- Rotating top of a drone's outrunner motor; joins magnet ring, shaft and propeller. Datum: top face of the upper bearing, z up.
- Bearing: inner ring 12 x 15.8 mm; the bell bears on this ring only.
- Shaft: 12.03 mm, pressed in from above, up to z 11; there its 14.96 mm head rests on the bell and centres the propeller.
- Magnet ring: bore 85.6 mm, outside 88 mm, top at z 4, bonded. The magnets inside it reach up to z 2, from radius 41 mm outward.
- Propeller seat at z 11, 32 mm across, with four M3 screws on a 23 mm circle reaching 9 mm down. Two 12 mm bush flanges under the propeller's hub, 30 mm from the axis, hang down to z 9.5.
- Still parts below: windings up to z 5 between radii 30 and 39 mm, and a bearing housing up to z 0 within radius 25 mm.
- 5 N·m peak, 4,100 rpm, 125 N lift. Windings need cooling air.
- 1,600 a year.

Every fit here shares one axis, and an error shows up as imbalance at 4,100 rpm. I turn the bell from 6061 and then mill only the vents and screw holes.

The middle is a 32 mm hub, 9 mm deep, so the propeller screws get their full length of thread. A 15 mm stub under it touches the bearing's inner ring alone. The 12 mm bore grips the shaft with 0.03 mm of interference.

Outside the hub a web of 2.5 mm is enough. Its underside clears the windings by 1.5 mm. A spigot 1.6 mm high centres the magnet ring with 0.06 mm left for adhesive.

Eighteen slots of 9 x 5 mm, over the windings, let air through. The 3.9 mm bridges between them carry 5 N·m / 37 mm = 135 N together, under 1 MPa. The outer edge is bevelled by 3.5 mm.

The model, in CadQuery:

```python
"""Bell, z up. The datum, the top face of the upper bearing, is at z = 39 here."""

import cadquery as cq

LEAD_IN = 0.5
MOTOR_D = 88
BASE_TOP = 39
RING_TOP = 43
RING_BORE = 85.6
BELL_TOP, BELL_T, BELL_EDGE, BELL_BORE, BELL_SPIGOT, BELL_HUB_D, BELL_HUB_Z = 48, 2.5, 3.5, 82, 1.6, 32, 41
VENTS, VENT_R, VENT_L, VENT_W = 18, 37, 9, 5
SHAFT_D = 12
STUB_D = 15
HUB_Z = 50
HUB_SCREW_R = 11.5

r, hub, under, spigot = MOTOR_D / 2, BELL_HUB_D / 2, BELL_TOP - BELL_T, RING_BORE / 2 - 0.03
profile = [(SHAFT_D / 2, BASE_TOP), (STUB_D / 2, BASE_TOP), (STUB_D / 2, BELL_HUB_Z), (hub, BELL_HUB_Z), (hub, under), (BELL_BORE / 2, under), (BELL_BORE / 2, RING_TOP - BELL_SPIGOT), (spigot, RING_TOP - BELL_SPIGOT),
           (spigot, RING_TOP), (r, RING_TOP), (r, BELL_TOP - BELL_EDGE), (r - BELL_EDGE, BELL_TOP), (hub, BELL_TOP), (hub, HUB_Z), (SHAFT_D / 2 + LEAD_IN, HUB_Z), (SHAFT_D / 2, HUB_Z - LEAD_IN)]

vents = cq.Workplane("XY").polarArray(VENT_R, 0, 360, VENTS).slot2D(VENT_L, VENT_W, 90).extrude(HUB_Z)
screws = cq.Workplane("XY").polarArray(HUB_SCREW_R, 45, 360, 4).circle(3 / 2).extrude(HUB_Z)

result = (
    cq.Workplane("XZ")
    .polyline(profile)
    .close()
    .revolve(360, (0, 0, 0), (0, 1, 0))
    .cut(vents)
    .cut(screws)
)
```
